This lid closes the electronics end of a robot joint to IP54 and cools its transistors. Make 1,500 a year. Stations run inward from its outer face, in mm; the power socket lies on +x, and angles run clockwise from it toward +y, seen from outside.

- Housing: bore Ø84, land Ø87.8 to 95.5 at 7.8; six M2 on Ø89.5 from 0°.
- Foam gasket inside that land, stuck to the lid: Ø84 to 87, wider at five places, 0.6 thick in a 0.4 gap.
- Flat link with Ø82 opening clamps the rim; twelve M3 on Ø90 from 15°.
- Drive board Ø81 at 8.2. Transistor tops at 7.2, radius 33, at 90°, 180°, 270°; pads 6 × 18 × 1.5.
- Capacitors: clear 8 × 17.6 at radius 30, down to 5, at 41.5° and each quarter turn.
- Turning parts and screw heads reach 2.6, the encoder board 4.2; all stay within Ø57.7.
- Access: power socket 5.4 × 14 with rubber surround at (35.8, 0); service socket (3.6, 26.5); lamp (7.8, 12.8); button (−10.4, 19); leak test (−13, 3.6).
- Label 30 × 3 at (0, −18).
- Centre: 7 mm harness; seal sleeve Ø10.96 × 1.2.

The lid is also a heat sink, so it is aluminium 6061-T6, turned from a slug. The openings are milled from outside, and it is anodised black.

The end wall is 2.2 mm thick, which leaves 0.4 mm to the moving parts and screw heads. Further out, the inside steps up to a seat at 6 mm. The transistors lie 1.2 mm from it, so the 1.5 mm pads are squeezed by a fifth. Four shallow rooms in that seat clear the capacitors.

Outside, a cone grows from 66 to 79.5 mm and enters the link's 82 mm opening. The 1.8 mm rim behind it lies between link and housing. Its M2 holes are countersunk, so the link lies flat over the screws.

A spigot, 83.92 mm outside and 82 mm inside, centres the lid and clears the board. Lamp, button, plugs and label sit in recesses. The centre bore is 8 mm, widened to 11 mm inside for the seal sleeve.

The model, in CadQuery:

```python
"""Rear cover."""

import math
import cadquery as cq

BORE_D = 8
EDGE = 0.3
SLIP = 0.04
CLEARANCE_HOLE = {2: 2.4, 2.5: 2.9, 3: 3.4, 4: 4.5}
FACE_D, CONE_D, BAND_D = 66, 79.5, 95.5
RIM_AT, RIM_T, BORE_CHAMFER = 6, 1.8, 0.8
COVER_WALL, CAVITY_D, HEAT_SEAT_D, HEAT_SEAT_AT = 2.2, 60, 75, 6
SPIGOT_BORE, SPIGOT_L = 82, 1.8
LAND_SEAT_D = 11
LAND_SEAT_AT = 1
BANK_ROOM, BANK_ROOM_R, BANK_ROOM_AT = (8, 17.6, 2.1), 30, 5  # over the capacitors
MOUNT_PCD, MOUNT_N, MOUNT_START, MOUNT_HOLE = 90, 12, 15, 3.1
COVER_SCREW_PCD, COVER_SCREW_N, COVER_SINK_D = 89.5, 6, 4.8
PORT_XY = (35.8, 0)
PORT = (7.8, 16.8, 2.1)
STRIP_XY, STRIP, STRIP_T = (0, -18), (30, 3, 1), 0.5
LAMP_XY, LAMP_D = (7.8, 12.8), 2.6
GAUGE_XY, BUTTON_XY, SMALL_PLUG_D = (-13, 3.6), (-10.4, 19), 3
STEM_D = 2
RECESS = 0.8
RECESS_PLAY = 0.1
BARB_ROOM_D = 3.5
BARB_ROOM_AT = 1.5
SERVICE_XY = (3.6, 26)
SERVICE_FLAP = ((-2, (6.8, 4, 1)), (0.5, (8.5, 5.4, 1.5)), (4, (3.8, 4.6, 1)))  # hinge, lid and pull tab: offset, size
WINDOW_Y, SERVICE_WINDOW = 0.5, (6, 3.6, 1.1)
NAIL_Y, NAIL_WAY, NAIL_DEPTH = 7.5, (4, 5, 1.1), 1.5  # under the tab's tip and out through the cone
TETHER_Y = -3
TETHER_HOLE = 1.5
BUTTON_HEAD_T = 0.6
BUTTON_TRAVEL = 0.5
STATOR_D = 84
END_PLAY = 0.1
BANK_N = 4
BANK_START = 41.5


def grown(size, by):
    """A rounded rectangle (width, height, corner), larger all round."""
    return size[0] + 2 * by, size[1] + 2 * by, size[2] + by


def chamfered(points):
    """The corners of a closed half section; (r, z, c) has a chamfer of c."""
    corners = []
    for k, (r, z, *chamfer_size) in enumerate(points):
        if not chamfer_size:
            corners.append((r, z))
            continue
        for other in (points[k - 1], points[(k + 1) % len(points)]):
            share = chamfer_size[0] / math.dist((r, z), other[:2])
            corners.append((r + (other[0] - r) * share, z + (other[1] - z) * share))
    return corners


def rounded(places, size, depth):
    """Blocks with rounded corners (width, height, corner) at the places on a workplane."""
    width, height, corner = size
    return places.rect(width, height).extrude(depth).edges("|Z").fillet(corner)


def pins(points, diameter, depth, at=0):
    """Round pins that stand on the height at."""
    return cq.Workplane("XY", origin=(0, 0, at)).pushPoints(points).circle(diameter / 2).extrude(depth)


def service_flap(depth, play=0):
    flap = cq.Workplane("XY")
    for place, size in SERVICE_FLAP:
        flap = flap.add(rounded(cq.Workplane("XY").center(0, place), grown(size, play), depth))
    return flap.combine()


GASKET_AT = RIM_AT + RIM_T
COVER_SECTION = [
    (BORE_D / 2, 0, BORE_CHAMFER), (FACE_D / 2, 0), (CONE_D / 2, RIM_AT), (BAND_D / 2, RIM_AT, EDGE), (BAND_D / 2, GASKET_AT),
    ((STATOR_D - 2 * SLIP) / 2, GASKET_AT), ((STATOR_D - 2 * SLIP) / 2, GASKET_AT + SPIGOT_L, EDGE), (SPIGOT_BORE / 2, GASKET_AT + SPIGOT_L, EDGE),
    (SPIGOT_BORE / 2, GASKET_AT), (HEAT_SEAT_D / 2 + GASKET_AT - HEAT_SEAT_AT, GASKET_AT), (HEAT_SEAT_D / 2, HEAT_SEAT_AT),
    (CAVITY_D / 2, HEAT_SEAT_AT, EDGE), (CAVITY_D / 2, COVER_WALL), (LAND_SEAT_D / 2, COVER_WALL, END_PLAY),
    (LAND_SEAT_D / 2, LAND_SEAT_AT), (BORE_D / 2, LAND_SEAT_AT)]
WINDOW_XY, NAIL_XY, TETHER_XY = ((SERVICE_XY[0], SERVICE_XY[1] + y) for y in (WINDOW_Y, NAIL_Y, TETHER_Y))
HEIGHT = GASKET_AT + SPIGOT_L

cover = cq.Workplane("XZ").polyline(chamfered(COVER_SECTION)).close().revolve(360, (0, 0, 0), (0, 1, 0))

# through openings
cover = (
    cover
    .cut(cq.Workplane("XY").polarArray(MOUNT_PCD / 2, MOUNT_START, 360, MOUNT_N).circle(MOUNT_HOLE / 2).extrude(HEIGHT))
    .cut(rounded(cq.Workplane("XY").center(*PORT_XY), PORT, HEIGHT))
    .cut(rounded(cq.Workplane("XY").center(*WINDOW_XY), SERVICE_WINDOW, HEIGHT))
    .cut(pins([TETHER_XY], TETHER_HOLE, HEIGHT))
    .cut(pins([LAMP_XY, GAUGE_XY, BUTTON_XY], STEM_D, HEIGHT))
)

# recesses in the outer face
cover = (
    cover
    .cut(service_flap(RECESS, RECESS_PLAY).translate((*SERVICE_XY, 0)))
    .cut(pins([GAUGE_XY], SMALL_PLUG_D, RECESS))
    .cut(pins([LAMP_XY], LAMP_D, RECESS))
    .cut(pins([BUTTON_XY], SMALL_PLUG_D, BUTTON_HEAD_T + BUTTON_TRAVEL))
    .cut(rounded(cq.Workplane("XY").center(*NAIL_XY), NAIL_WAY, NAIL_DEPTH))
    .cut(rounded(cq.Workplane("XY").center(*STRIP_XY), grown(STRIP, RECESS_PLAY), STRIP_T))
)

# room on the inside
bank_places = cq.Workplane("XY", origin=(0, 0, BANK_ROOM_AT)).polarArray(BANK_ROOM_R, BANK_START, 360, BANK_N)
cover = (
    cover
    .cut(rounded(bank_places, BANK_ROOM, HEAT_SEAT_AT - BANK_ROOM_AT))
    .cut(pins([GAUGE_XY, BUTTON_XY], BARB_ROOM_D, COVER_WALL - BARB_ROOM_AT, BARB_ROOM_AT))
)

# cover screws, sunk into the outer side of the rim
rim = cq.Workplane(cq.Plane(origin=(0, 0, RIM_AT), xDir=(1, 0, 0), normal=(0, 0, -1)))
cover = (
    cover.copyWorkplane(rim)
    .polarArray(COVER_SCREW_PCD / 2, 0, 360, COVER_SCREW_N)
    .cskHole(CLEARANCE_HOLE[2], COVER_SINK_D, 90, RIM_T)
)

result = cover
```
